A robot's upper arm swings in a forked turret. This part is the fork's removable left side. It carries the arm's idle bearing.

Datum: x forward from the base axis, y left from the centre plane, z up from the floor, in mm.
- Turret: flat face at y = 70 on a 10 mm wall, which can be drilled. It spans x ±105 from z = 274 to 300, and reaches z = 339 where x is below 55. A harness window lies at x ±30, z 281 to 320. An M5 earth screw stands on the face at x = 39, z = 293, out to y = 76.5. Under the face a ledge juts out, with its top at z = 274.
- Bearing: 100 × 125 × 13, axis at x = 50, z = 475, inner side at y = 86.5. It floats against a 2 mm spring washer. Its seat must line up with the opposite one within 0.05.
- Arm hub: 188 across, turning, ends at y = 85.
- A gasketed cover closes the outside at y = 104.
- Harness clamp: seat at y = 100, two screws at x = 0 and 44, z = 378.
- Load at the bearing: 2 kN in work, up to 10 kN in a rare overrun.
- 300 a year.

This is a broad plate with a bearing ring, bosses and a curved rim, so I sand cast it in A356 and mill it from both sides. A pattern is affordable at 300 a year.

Above the foot it is an open tray. A 6 mm web faces the arm, and a 7 mm rim carries the cover. A 7 mm wall surrounds the 125 mm bearing seat. The seat is 15 mm deep, for the bearing and its washer. At 10 kN its pressure is 10,000 / (125 × 13) = 6 MPa.

The face beside the hub is cut at y = 86.5, which leaves 1.5 mm of running gap.

Five M6 screws clamp the foot, with 8 mm of metal under their heads. Screws alone can't place the seat, so two hardened 10 mm dowels 110 mm apart do. Their holes are reamed through cheek and turret together, with a mandrel in both seats. This holds the line within 0.02 mm, but ties the two castings as a pair. The overrun sets their size. 10 kN from the front or back, 170 mm above the screws, twists the foot with 1,700 N m. At 10 kN of clamp each and a friction of 0.15, the screws hold 0.15 × 10,000 × 0.343 = 510 N m, where 0.343 m is the sum of their distances from their common centre. The rest puts 1,190 / 0.11 = 10.8 kN on each dowel. With its half of the push itself, the upper one sees 13.3 kN. On a 5 mm dowel that would be 680 MPa in shear, which is more than a plain steel pin can take. Even with no help from the screws, the 10 mm ones see at most 17.5 kN: 220 MPa in shear, and 175 MPa on the aluminium. That is too much for A356 as cast, so the cheek is heat-treated to T6, and I ask the turret's designer for the same. The joint's grip in an overrun is still to be tested.

CAD program (build123d, mm):

```python
"""Turret cheek."""

import math
from bisect import bisect
from functools import cache
from itertools import accumulate
from typing import NamedTuple
from build123d import *

SEAM = 245  # height of the seam where the turret turns on the base, about the base axis J1
J2 = (50, 475)  # shoulder axis, in front of J1 and above the floor
CENTRE = (0, 0)
STOCK = 2.5  # left on cast faces that are machined
DRAFT = math.tan(math.radians(1))
LEAD = 0.5  # lead-in chamfer of seats and spigots
GAP = 1.5  # running gap between a cheek and the link that it carries
FOOT_GAP = 0.5  # the seam under a screwed-on cheek
PITCH = {3: 0.5, 4: 0.7, 5: 0.8, 6: 1, 8: 1.25, 10: 1, 12: 1.5, 16: 1.5}  # fine from M10 up
CLEARANCE = {3: 3.4, 4: 4.5, 5: 5.5, 6: 6.6, 8: 9, 12: 13.5}
COUNTERBORE = {3: 6.2, 4: 8, 5: 9.5, 6: 11, 8: 15}
UNIT = {"X": Vector(1, 0, 0), "Y": Vector(0, 1, 0), "Z": Vector(0, 0, 1)}


def level(axis, at):
    """The sketch plane square to an axis. Its coordinates are (y, z) on X, (x, z) on Y and (x, y) on Z."""
    return {"X": Plane.YZ.offset(at), "Y": Plane.XZ.offset(-at), "Z": Plane.XY.offset(at)}[axis]


def point(axis, p, at):
    return level(axis, at).from_local_coords(p)


def sign(way):
    return 1 if way[0] == "+" else -1


def mount(way, p, at):
    """Places a piece whose own z runs the given way ("+Y", "-X", ...) through the point p of a sketch plane."""
    return Location(Plane(point(way[1], p, at), level(way[1], 0).x_dir, UNIT[way[1]] * sign(way)))


def polar(radius, angle, centre=CENTRE):
    return centre[0] + radius * math.cos(math.radians(angle)), centre[1] + radius * math.sin(math.radians(angle))


def both(size, middle=0):
    return middle - size, middle + size


def frame(u0, u1, v0, v1, r):
    """A rectangle with round corners, as an outline."""
    return [(u0 + r, v0 + r, r), (u1 - r, v0 + r, r), (u1 - r, v1 - r, r), (u0 + r, v1 - r, r)]


def around(centre, size, r, more=0):
    return frame(*both(size[0] / 2 + more, centre[0]), *both(size[1] / 2 + more, centre[1]), r)


def tangents(outline, inset=0):
    """An outline is a string drawn anticlockwise round circles (u, v, r); r < 0 is a hollow, r = 0 a corner. Gives each circle with the angles at which the string meets and leaves it."""
    circles = [(u, v, r - inset) for u, v, r in outline]
    normals = [math.degrees(math.atan2(b[1] - a[1], b[0] - a[0]) - math.acos((a[2] - b[2]) / math.dist(a[:2], b[:2]))) for a, b in zip(circles, circles[1:] + circles[:1])]
    return [(c, normals[k - 1], normals[k]) for k, c in enumerate(circles)]


def wrap(outline, inset=0):
    """The sketch of an outline, drawn in by inset."""
    with BuildSketch() as sketch:
        if len(outline) == 1:
            with Locations(outline[0][:2]):
                Circle(outline[0][2] - inset)
        else:
            bends = tangents(outline, inset)
            with BuildLine():
                for ((u, v, r), meets, leaves), ((u1, v1, r1), _, _) in zip(bends, bends[1:] + bends[:1]):
                    sweep = (leaves - meets) % 360 if r > 0 else -((meets - leaves) % 360)
                    if r:
                        ThreePointArc(*(polar(r, meets + sweep * k / 2, (u, v)) for k in range(3)))
                    Line(polar(r, leaves, (u, v)), polar(r1, leaves, (u1, v1)))
            make_face()
    return sketch.sketch


def pad(axis, outline, a, b, inset=0, mode=Mode.ADD):
    """Extrudes an outline from a to b along an axis."""
    extrude(level(axis, min(a, b)) * wrap(outline, inset), abs(b - a), dir=UNIT[axis], mode=mode)


def rods(axis, points, d, a, b, mode=Mode.ADD):
    """Round bosses or holes from a to b along an axis."""
    with Locations(*(mount("+" + axis, p, (a + b) / 2) for p in points)):
        Cylinder(d / 2, abs(b - a), mode=mode)


def tiers(axis, outline, steps, mode=Mode.ADD):
    """Lofts an outline through steps (place along the axis, inset), with straight flanks between them."""
    loft([level(axis, at) * wrap(outline, inset).face() for at, inset in steps], ruled=True, mode=mode)


def drafted(*places):
    """Steps for a wall that leans in from the parting plane at 0."""
    return [(at, abs(at) * DRAFT) for at in places]


def turned(profile):
    """A body of revolution about z, from corners (radius, z) or (radius, z, rounding)."""
    with BuildPart() as body:
        with BuildSketch(Plane.XZ) as half:
            with BuildLine():
                Polyline([p[:2] for p in profile], close=True)
            make_face()
            for r, z, *rounding in profile:
                if rounding:
                    fillet(half.vertices().sort_by_distance((r, z, 0))[0], rounding[0])
        revolve(axis=Axis.Z)
    return body.part


def half_section(width, low, high, mid, n_low, n_high):
    """One side of a section, from its top over its widest place to its bottom. n: 2 an ellipse, 5 nearly square; full sections lean in from the parting plane."""
    fine = []
    for k in range(801):
        turn = math.pi * k / 800
        reach, n = (high - mid, n_high) if k <= 400 else (low - mid, n_low)
        u = width * abs(math.sin(turn)) ** (2 / n) if 0 < k < 800 else 0
        fine.append(Vector(u, mid + (reach - math.copysign(u * DRAFT * min(n - 2, 1), reach)) * abs(math.cos(turn)) ** (2 / n)))
    points = []
    for quarter in (fine[:401], fine[400:]):
        run = [0, *accumulate((b - a).length for a, b in zip(quarter, quarter[1:]))]
        for s in (run[-1] * k / 8 for k in range(8)):
            i = bisect(run, s) - 1
            points.append(quarter[i] + (quarter[i + 1] - quarter[i]) * ((s - run[i]) / (run[i + 1] - run[i])))
    points.append(fine[-1])
    ways = [Vector(1, -DRAFT * min(n_high - 2, 1)) * (points[1] - points[0]).length, Vector(-1, -DRAFT * min(n_low - 2, 1)) * (points[-1] - points[-2]).length]
    return Edge.make_spline(points, ways, parameters=list(range(17)), scale=False)


def even(rows, step):
    """Rows at even steps, on curves that pass through the given ones and never overshoot them."""
    steps = [math.hypot(b[0] - a[0], max(abs(v - u) for u, v in zip(a[1:4], b[1:4]))) for a, b in zip(rows, rows[1:])]
    rates = [[(v - u) / h for u, v in zip(a, b)] for a, b, h in zip(rows, rows[1:], steps)]
    slopes = [rates[0], *([2 * p * q / (p + q) if p * q > 0 else 0 for p, q in zip(a, b)] for a, b in zip(rates, rates[1:])), rates[-1]]
    out, count = [], round(sum(steps) / step) + 1
    for i in range(count):
        s, k = i * sum(steps) / (count - 1), 0
        while k < len(steps) - 1 and s > steps[k]:
            s, k = s - steps[k], k + 1
        t, h = s / steps[k], steps[k]
        out.append([(1 + 2 * t) * (1 - t) ** 2 * a + t * (1 - t) ** 2 * h * p + t * t * (3 - 2 * t) * b + t * t * (t - 1) * h * q for a, b, p, q in zip(rows[k], rows[k + 1], slopes[k], slopes[k + 1])])
    return out


def hull(axis, rows, wall=0, step=25):
    """A smooth solid along X or Z through rows (place, half width in y, low, high, widest at, n low, n high); with wall, the room inside it."""
    rows, wires = even(rows, step), []
    for k, (at, *sizes) in enumerate(rows):
        before, after = rows[max(k - 1, 0)], rows[min(k + 1, len(rows) - 1)]
        for i, inward in enumerate((-1, 1, -1)):
            sizes[i] += inward * wall * math.hypot(1, (after[i + 1] - before[i + 1]) / (after[0] - before[0]))
        side = half_section(*sizes)
        plane = Plane.YZ.offset(at) if axis == "X" else Plane((0, 0, at), (0, -1, 0), (0, 0, 1))
        wires.append(plane * Wire([side, side.rotate(Axis.Y, 180)]))
    return Solid.make_loft(wires)


def keep(axis, a, b):
    """Trims the body to what lies between two planes."""
    pad(axis, frame(-900, 900, -900, 900, 0), a, b, mode=Mode.INTERSECT)


class Cut(NamedTuple):
    """A machined feature. The tool comes from the side `way` and cuts from `top` down to `floor`.
    face, pocket: `where` is an outline. bore, spigot, drill, flat (a counterbore), ream, tap, groove, ring (for an O-ring), backface (seats behind a wall, cut through its bore): it is a list of centres."""

    kind: str
    way: str
    where: list
    top: float
    floor: float
    d: float = 0
    lead: float = 0  # chamfer at the top of a bore or spigot
    outer: float = 0  # how far round a spigot the face is cleared; the diameter on which a groove runs
    arc: tuple = ()  # a groove's angles

    def below(self, depth):
        return self.floor - sign(self.way) * depth

    @property
    def pilot(self):
        """Diameter and floor of the hole that is drilled for a tap or reamer."""
        return (round(self.d - PITCH[self.d], 2), self.below(1.5 * PITCH[self.d] + 0.3)) if self.kind == "tap" else (round(self.d - 0.2, 1), self.below(0.6))


def bore(way, centre, d, top, floor, lead=LEAD):
    return Cut("bore", way, [centre], top, floor, d, lead)


def through(way, points, d, top, end):
    return Cut("drill", way, points, top, end - sign(way) * 0.5, d)


def tapped(way, points, size, top, end):
    """A thread through a wall that ends at `end`."""
    return Cut("tap", way, points, top, end - sign(way) * (2 * PITCH[size] + 0.1), size)


def machine(cuts):
    """Takes the machined features out of the body."""
    for cut in cuts:
        axis, up, r = cut.way[1], sign(cut.way), cut.d / 2
        if cut.kind in ("face", "pocket"):
            pad(axis, cut.where, cut.floor, cut.top, mode=Mode.SUBTRACT)
        elif cut.kind == "backface":
            for p in cut.where:
                pad(axis, [(*CENTRE, r), (*p, r)], cut.floor, cut.top, mode=Mode.SUBTRACT)
        elif cut.kind == "groove":
            with BuildSketch(level(axis, cut.floor)) as track:
                SlotArc(Edge.make_three_point_arc(*(polar(cut.outer / 2, a, cut.where[0]) for a in (cut.arc[0], sum(cut.arc) / 2, cut.arc[1]))), cut.d)
            extrude(track.sketch, abs(cut.top - cut.floor), dir=UNIT[axis] * up, mode=Mode.SUBTRACT)
        else:
            top, depth = abs(cut.top - cut.floor), 0
            if cut.kind == "ring":
                profile = [(cut.outer / 2 - r, 0), (cut.outer / 2 + r, 0), (cut.outer / 2 + r, top), (cut.outer / 2 - r, top)]
            elif cut.kind == "spigot":
                profile = [(r, 0), (cut.outer / 2, 0), (cut.outer / 2, top + 1), (r - cut.lead - 1, top + 1), (r, top - cut.lead)]
            elif cut.kind in ("tap", "ream"):
                d, depth = cut.pilot[0], abs(cut.pilot[1] - cut.floor)
                profile = [(0, -depth), (d / 2, -depth), (d / 2, 0), (r, 0), (r, top + 0.1), (0, top + 0.1)]
            elif cut.lead:
                profile = [(0, 0), (r, 0), (r, top - cut.lead), (r + cut.lead + 0.1, top + 0.1), (0, top + 0.1)]
            else:
                profile = [(0, 0), (r, 0), (r, top), (0, top)]
            tool = turned(profile)
            with Locations(*(mount(cut.way, p, cut.floor) for p in cut.where)):
                add(tool, mode=Mode.SUBTRACT)


class Screws(NamedTuple):
    """A set of ISO 4762 screws. The heads look the given way and bear at `seat`; the threaded piece begins at `face`."""

    way: str
    points: list
    size: int
    length: int
    seat: float
    face: float

    @property
    def back(self):
        return ("-" if self.way[0] == "+" else "+") + self.way[1]

    def clear(self, from_behind=False):
        d = CLEARANCE[self.size]
        return through(self.back, self.points, d, self.face, self.seat) if from_behind else through(self.way, self.points, d, self.seat, self.face)

    def sunk(self, top, d=0):
        return Cut("flat", self.way, self.points, top, self.seat, d or COUNTERBORE[self.size])

    def blind(self):
        return Cut("tap", self.way, self.points, self.face, self.seat - sign(self.way) * (self.length + 1.6 * PITCH[self.size]), self.size)

    def through(self, end, from_behind=False):
        return tapped(self.back, self.points, self.size, end, self.face) if from_behind else tapped(self.way, self.points, self.size, self.face, end)

    def places(self):
        return [mount(self.way, p, self.seat) for p in self.points]

    def mirrored(self):
        return self._replace(way=self.back, seat=-self.seat, face=-self.face)


DOWEL = 10  # hardened, ISO 8734; a 5 mm dowel would shear in an overrun
CHEEK_DOWEL_L = 24  # its chamfered ends stand clear of the two 10 mm walls


def cheek_dowel_holes(points, split):
    """The cheek is screwed to the turret with a ground mandrel in the turret's opposite seat and the bearing's,
    and both are drilled and reamed at once; they are numbered as a pair, parted, washed and painted. The dowels then bring the two seats back within 0.02 of one axis."""
    reach = CHEEK_DOWEL_L / 2 + 2.5
    return Cut("ream", "+Y", points, split + reach, split - reach, DOWEL)


class Saddle(NamedTuple):
    """A strap of sheet steel over the harness, which runs along its y."""

    span: float
    height: float
    width: float
    holes: float

    def screws(self, way, centre, at, across=0):
        points = [polar(self.holes / 2, across + turn, centre) for turn in (0, 180)]
        return Screws(way, points, 4, 8, at + sign(way) * SHEET, at)


SHEET = 1.5
BIG_SADDLE = Saddle(27, 26, 14, 44)
WALL = 6
SKIRT_Z = SEAM + 0.5
WEAR_SLEEVE = (215, 220, 18)
SPIGOT_Z = SKIRT_Z - WEAR_SLEEVE[2] - 2
TURRET_ROWS = [(SPIGOT_Z - 6, 127, -127, 127, 0, 2, 2), (SKIRT_Z, 127, -127, 127, 0, 2, 2), (274, 128, -127, 134, 2, 2.05, 2.1), (305, 131, -126, 150, 9, 2.2, 2.35), (375, 140, -119, 200, 30, 2.6, 2.7),
               (475, 150, -102, 240, 50, 3.2, 3.2), (530, 148, -102, 240, 52, 3.3, 3.3), (576, 142, -102, 240, 52, 3.3, 3.3)]
HUB_R, HUB_Y = 94, 85  # the upper arm's hub
TURRET_SIDE = [(-140, 210, 10), (150, 210, 10), (152, 243, 10), (146, 301, -42), (*J2, HUB_R + 1), (-138, 285, 10)]
TURRET_EDGE = 10
CHEEK_Y = HUB_Y + GAP  # the cheeks' machined faces; as cast they lie 1 further out
SLOT_Z, DOME_Z, DOME_X, DOME_Y, DOME_R, STEP_X = 300, 340, 108, 66, 50, 55
TURRET_SPLIT, TURRET_LEDGE, TURRET_COVER_Y = 70, 274, 104
TURRET_WINDOW, CHEEK_WINDOW = (frame(-30, front, 281, 320, 12) for front in (30, 47))  # the cheek's also clears the earth screw
J2_BEARING, J2_BEARING_Y = (100, 125, 13), CHEEK_Y  # 6820
WASHER = 2
TURRET_CHEEK_SCREWS = Screws("+Y", [(95, 284), (-88, 287), (-62, 326), (-54, 300), (44, 326)], 6, 20, TURRET_SPLIT + 8, TURRET_SPLIT)
CHEEK_RECESS = frame(88.5, 120, 268, 291, 5)  # the front one lies in an open recess
TURRET_COVER_SCREWS = Screws("+Y", [(38, 284), (110, 365), (133, 456), (57, 559), (-26, 512), (-72, 400), (-38, 284)], 4, 16, TURRET_COVER_Y + 8, TURRET_COVER_Y)
TURRET_DOWELS = [(-44, 326), (60, 289)]
TURRET_DOWEL_HOLES = cheek_dowel_holes(TURRET_DOWELS, TURRET_SPLIT)
TURRET_SADDLE_AT, TURRET_SADDLE_Y = (22, 378), 100
TURRET_SADDLE = BIG_SADDLE.screws("+Y", TURRET_SADDLE_AT, TURRET_SADDLE_Y)


@cache
def turret_skin(wall=0):
    with BuildPart() as skin:
        add(hull("Z", TURRET_ROWS, wall))
        tiers("Y", TURRET_SIDE, [(at, inset + wall) for at, inset in drafted(-160, 0, 160)], Mode.INTERSECT)
        flanks = skin.faces().sort_by(SortBy.AREA)[-2:]
        fillet([e for flank in flanks for e in flank.edges() if e.center().Z > SEAM and abs(e.center().Y) > 1], TURRET_EDGE - wall)
    return skin.part


@cache
def turret_pocket(wall=0):
    """The gap between the cheeks, with the dome over the J1 bore standing in it."""
    with BuildPart() as dome:
        pad("Y", frame(-60, DOME_X - wall, 200, DOME_Z - wall, DOME_R - wall), *both(DOME_Y - wall))
        fillet([e for e in dome.edges() if abs(abs(e.center().Y) - DOME_Y + wall) < 0.01], 20 - wall)
    with BuildPart() as pocket:
        pad("X", frame(*both(CHEEK_Y + 1 + wall), SLOT_Z - wall, 600, 16 + wall), -170, 170)
        add(dome.part, mode=Mode.SUBTRACT)
        pad("Y", frame(-200, STEP_X - wall, 200, DOME_Z - wall - 0.5, 10 - wall), -100, 100, mode=Mode.SUBTRACT)
        if not wall:
            for side in (-1, 1):
                rods("Y", [J2], 2 * HUB_R - 6, side * (CHEEK_Y - STOCK), side * 100, Mode.SUBTRACT)
    return pocket.part


def above_ledge(rise, a, b):
    """Trims the body to what stands on the turret's ledge between two planes of y, with a drafted foot."""
    z = TURRET_LEDGE + rise
    pad("X", [(a, z, 0), (b, z + (b - a) * DRAFT, 0), (b, 600, 0), (a, 600, 0)], -170, 170, mode=Mode.INTERSECT)


@cache
def turret_cheek_outside():
    with BuildPart() as cheek:
        add(turret_skin())
        above_ledge(FOOT_GAP - STOCK, TURRET_SPLIT - STOCK, TURRET_COVER_Y + STOCK)
    return cheek.part


@cache
def turret_cheek_core():
    with BuildPart() as room:
        add(turret_skin(WALL + 1))
        above_ledge(WALL, TURRET_CHEEK_SCREWS.seat + 2, TURRET_COVER_Y + 5)
        add(turret_pocket(WALL), mode=Mode.SUBTRACT)
        rods("Y", [J2], J2_BEARING[1] + 14, 80, 120, Mode.SUBTRACT)
        rods("Y", TURRET_COVER_SCREWS.points, 15, 70, 120, Mode.SUBTRACT)
        rods("Y", TURRET_CHEEK_SCREWS.points[:2], 30, 70, 120, Mode.SUBTRACT)
        pad("Y", around(TURRET_SADDLE_AT, (60, 18), 6), 80, TURRET_SADDLE_Y + STOCK, mode=Mode.SUBTRACT)
        pad("Y", CHEEK_WINDOW, TURRET_SPLIT - 5, TURRET_SPLIT + 16)
        rods("Y", [J2], J2_BEARING[1] - 6, 80, TURRET_COVER_Y + 5)
    with BuildPart() as core:
        add(turret_pocket())
        keep("Y", TURRET_SPLIT - 5, 100)
        add(room.part)
    return core.part


def foot_cut(way, a, b):
    return Cut("pocket", way, frame(-135, 135, TURRET_LEDGE - 24, TURRET_LEDGE + FOOT_GAP, 10.5), a, b)


TURRET_CHEEK_CUTS = [
    Cut("face", "-Y", frame(-140, 140, 260, 350, 0), TURRET_SPLIT - STOCK - 1, TURRET_SPLIT),
    bore("-Y", J2, 2 * HUB_R, CHEEK_Y - STOCK - 0.5, CHEEK_Y, 0),
    bore("-Y", J2, J2_BEARING[1], CHEEK_Y, J2_BEARING_Y + J2_BEARING[2] + WASHER),
    foot_cut("-Y", TURRET_SPLIT, TURRET_COVER_Y + 0.5),
    Cut("face", "+Y", frame(-120, 160, 260, 580, 0), TURRET_COVER_Y + STOCK + 1, TURRET_COVER_Y),
    Cut("pocket", "+Y", around(TURRET_SADDLE_AT, (60, 18), 6.5, 1), TURRET_COVER_Y, TURRET_SADDLE_Y),
    Cut("pocket", "+Y", CHEEK_RECESS, TURRET_COVER_Y, TURRET_CHEEK_SCREWS.seat),
    TURRET_CHEEK_SCREWS._replace(points=TURRET_CHEEK_SCREWS.points[1:]).sunk(TURRET_COVER_Y),
    TURRET_CHEEK_SCREWS.clear(from_behind=True),
    TURRET_COVER_SCREWS.blind(),
    TURRET_SADDLE.blind(),
]
outside = turret_cheek_outside()
core = turret_cheek_core()
cuts = [*TURRET_CHEEK_CUTS, TURRET_DOWEL_HOLES]

with BuildPart() as part:
    add(outside)
    add(core, mode=Mode.SUBTRACT)
    machine(cuts)

result = part.part
```
